At a junction, rollers on a sliding plate catch a guide and pull the vehicle to one side. You are designing the stud that carries one such roller.

Datum is the plate's face on the roller side. From it stand a 3 mm spacer with an 8.1 mm bore and a 608 bearing (8 x 22 x 7) with an inner ring 12.5 mm across. The roller's hub ends 12.5 mm from the face, and nothing should stand out beyond it. The plate is aluminium, 10 mm thick, with an M6 thread right through. Behind it other studs pass, 15 mm from the datum face, so only 5 mm is free there.

The vehicle has 96 kg and takes a 600 mm curve at 1 m/s, which gives 160 N of side force. Reckon with all of it on one roller, 7 mm from the face. The air is clean, surfaces are wiped with alcohol, and we need 3,200 a year.

Only 5 mm is free behind the plate, and an M6 stop nut is 7 mm high. The stud therefore screws into the plate itself and is locked by a thin 3 mm nut. Its end stands 3.5 mm out, which fills that nut and leaves 1.5 mm to the passing studs.

It is turned from 17-4PH bar, aged to H1150. The 4.6 mm relief at the plate's face is the weakest section, and its far end lies 8.5 mm from the roller's middle: 160 N × 8.5 mm / 9.6 mm³ = 142 MPa. In 303 stainless that would leave a factor below 2 against yield; here it is about 5.

The 8 mm seat begins 0.5 mm off the plate, so tightening clamps the inner ring and spacer, not the step. The 12 mm head stays on the inner ring. It is 2.5 mm thick, ends flush with the hub and has a screwdriver slot 1.2 mm deep.

The part in OpenSCAD (millimetres):

```openscad
// Branch stud. Origin on the sliding plate's face on the roller side, into which it screws; z points to the roller.

$fn = 96;

BEARING_608 = [8, 22, 7];  // bore, outside diameter, width
SLOT_W = 1.6;  // for a screwdriver
SLOT_DEPTH = 1.2;
BRANCH_SPACER = 3;
BRANCH_THREAD = [-13.5, -1.5];

head = BRANCH_SPACER + BEARING_608[2];
end = BRANCH_THREAD[0];
relief = BRANCH_THREAD[1];
top = head + 2.5;
rounding = 0.5;
eps = 0.01;

// The half section (radius, height) of the stud.
module profile() {
    polygon(concat(
        [[0, end], [2.4, end], [3, end + 0.6], [3, relief], [2.3, relief], [2.3, 0.5], [4, 0.5], [4, head],
         [6, head]],
        [for (i = [0 : 12])
            [6 - rounding + rounding * cos(i * 7.5), top - rounding + rounding * sin(i * 7.5)]],
        [[0, top]]
    ));
}

difference() {
    rotate_extrude() profile();
    translate([-6 - eps, -SLOT_W / 2, top - SLOT_DEPTH])
        cube([12 + 2 * eps, SLOT_W, SLOT_DEPTH + eps]);
}
```
